We need the swinging jaw of an air gripper, 2,000 a year. Take the pivot axis as datum, z up along the closed jaw, +x toward the gripper's middle.

It turns 90° outward, greased, on a hardened 6 mm pin, between walls 12 mm apart. A roller, 5.96 mm in diameter and 6 long, drives it. The roller moves on the upright line x = 9, from z -12 (closed) to +6.8 (open), with 0.4 mm of overtravel below. It sits in a fork 6.6 mm wide inside and 11.9 outside, with eyes of 3.5 mm radius. At closure the jaw's moment must be the roller's upright force times 25 mm.

Outward of x = -2.7 the floor lies at z -6.3; inward it drops to -21. The drop's corners are rounded to 4.25 mm in plan, so along the walls the floor reaches in to x = 1.55. The cover's lower edge is at x 10.8, z 13, and the gap there must stay under 1 mm at every angle. Customers' fingers bolt to the inner face with two M5 screws 16 mm apart and a 4 mm dowel between, at z 29. Worst roller load in gripping: 481 N, closed. Keep within 50 mm above the pivot.

A roller on an upright line and a radial slot give an arm of 9 / cos² of the slot's angle. With the roller at 9 and -12 the slot stands at 53.1° and the arm is the 25 mm asked for.

The jaw is milled from quenched and tempered 42CrMo4. Hub and cam fork are then induction hardened, and bore, slot and flanks ground, because all of them run on steel or guide the jaw; nickel keeps rust off.

The slot is 6 mm wide and ends 5.7 mm from the pivot, 0.3 mm beyond the roller's closest point. Round it the jaw thins to a 6 mm tongue that passes inside the roller's fork. The lower prong is the weak section: 481 N x 7.3 mm on 6 x 3.1 mm gives about 360 MPa, roughly half of yield.

The hub is an arc of 16.5 mm radius about the pivot, so its gap to the cover's edge stays at 0.4 mm while it turns. The heel's 6 mm radius clears the floor's edge by 0.85 mm in the middle and by 0.3 mm at its rounded corners, and the open jaw lies 0.3 mm above the floor.

The model, in CadQuery:

```python
"""Jaw."""

from math import atan2, cos, degrees, hypot, radians, sin, sqrt
import cadquery as cq

EDGE = 0.3  # broken edges and lead-ins
SLOT_W = 12
PIVOT_D = 6
HEEL_R = 6
JAW_T, JAW_L = 12.5, 43
JAW_W = SLOT_W - 0.08  # ground flanks, guided by the slot's walls
JAW_FACE = JAW_T - HEEL_R
JAW_BORE = PIVOT_D + 0.03  # greased running fit on the bought, hardened pin
HUB_R, SHOULDER_R = 16.5, 3
FINGER_Z, FINGER_PITCH, FINGER_M, FINGER_DOWEL = 29, 8, 5, 4
CAM_ARM, CAM_DROP = 9, 12  # roller inside and below the pivot with the jaws parallel
CAM_ANGLE = degrees(atan2(CAM_DROP, CAM_ARM))
CAM_SLOT_W, CAM_SLOT_ROOT = 6, 5.7
TONGUE_W, TIP_R, ROOT_R = 6, 0.5, 0.5  # the jaw's cam fork
PRONG_BACK, PRONG_ANGLE = 5, 60  # the back of the lower prong passes inside the recess's lip
EYE_R = 3.5
RELIEF_R = EYE_R + 0.3  # room for the eyes in the jaw's flanks


def polar(length, angle, start=(0, 0)):
    return start[0] + length * cos(radians(angle)), start[1] + length * sin(radians(angle))


def on_cam(along, below=0):
    """A point of the jaw by its distance along the cam slot from the pivot, and below the slot's middle."""
    return polar(below, -CAM_ANGLE - 90, polar(along, -CAM_ANGLE))


def near(x, z):
    return cq.selectors.NearestToPointSelector((x, 0, z))


def jaw_blank():
    """Finger bar, heel and hub, seen along the pivot."""
    back = polar(PRONG_BACK, -90 - PRONG_ANGLE)
    prong_tip = polar(sqrt(HUB_R**2 - PRONG_BACK**2), -PRONG_ANGLE, back)
    prong_root = polar(sqrt(HEEL_R**2 - PRONG_BACK**2), -PRONG_ANGLE, back)
    # The hub is round about the pivot, and keeps the cover's notch shut through the whole swing
    return (
        cq.Workplane("XZ")
        .moveTo(-HEEL_R, JAW_L)
        .lineTo(JAW_FACE, JAW_L)
        .lineTo(JAW_FACE, sqrt(HUB_R**2 - JAW_FACE**2))
        .threePointArc((HUB_R, 0), prong_tip)
        .lineTo(*prong_root)
        .threePointArc(polar(HEEL_R, -90 - PRONG_ANGLE), (-HEEL_R, 0))
        .close()
        .extrude(JAW_W / 2, both=True)
        .edges("|Y")
        .edges(near(JAW_FACE, HUB_R) + near(0, -HEEL_R))
        .fillet(SHOULDER_R)
    )


def jaw_relief():
    """What is cut from one flank to leave the tongue: the step round the heel and along the path of the
    driver's eye; its other edges lie outside the jaw."""
    beyond = HUB_R + 1
    # Where the eye's path meets the heel
    along = (HEEL_R**2 + CAM_ARM**2 - RELIEF_R**2) / (2 * CAM_ARM)
    corner = on_cam(along, sqrt(HEEL_R**2 - along**2))
    return (
        cq.Workplane("XZ")
        .workplane(offset=TONGUE_W / 2)
        .moveTo(*on_cam(0, HEEL_R))
        .lineTo(*on_cam(-HEEL_R, HEEL_R))
        .lineTo(*on_cam(-HEEL_R, HUB_R))
        .lineTo(*on_cam(beyond, HUB_R))
        .lineTo(*on_cam(beyond, -RELIEF_R))
        .lineTo(*on_cam(CAM_ARM, -RELIEF_R))
        .threePointArc(on_cam(CAM_ARM - RELIEF_R), corner)
        .threePointArc(polar(HEEL_R, -CAM_ANGLE - 45), on_cam(0, HEEL_R))
        .close()
        .extrude(JAW_W)
        .edges("|Y")
        .edges(near(*corner))
        .fillet(2 * ROOT_R)
        .faces(">Y")
        .edges()
        .fillet(ROOT_R)
    )


# Cam slot
cam_slot = (
    cq.Workplane("XZ")
    .pushPoints([on_cam(HUB_R)])
    .slot2D(2 * (HUB_R - CAM_SLOT_ROOT), CAM_SLOT_W, -CAM_ANGLE)
    .extrude(JAW_W, both=True)
)
jaw = (
    jaw_blank()
    .cut(cam_slot)
    .edges("|Y")
    .filter(lambda e: e.Center().z < -HEEL_R and abs(hypot(e.Center().x, e.Center().z) - HUB_R) < 0.01)
    .fillet(TIP_R)
)

# Tongue that runs in the driver's fork
relief = jaw_relief()
jaw = jaw.cut(relief).cut(relief.mirror("XZ"))

# Lead-in round both flanks
jaw = jaw.faces("<Y or >Y").edges().chamfer(EDGE)

# Pivot bore
for flank in ("<Y", ">Y"):
    jaw = jaw.faces(flank).workplane(origin=(0, 0, 0)).cskHole(JAW_BORE, JAW_BORE + 2 * EDGE, 90)

# Finger mount: a dowel between two screws
jaw = (
    jaw.copyWorkplane(cq.Workplane("YZ", origin=(JAW_FACE, 0, FINGER_Z)))
    .pushPoints([(0, 0)])
    .cskHole(FINGER_DOWEL, FINGER_DOWEL + 2 * EDGE, 90)
    .pushPoints([(0, -FINGER_PITCH), (0, FINGER_PITCH)])
    .hole(FINGER_M)
)

result = jaw
```
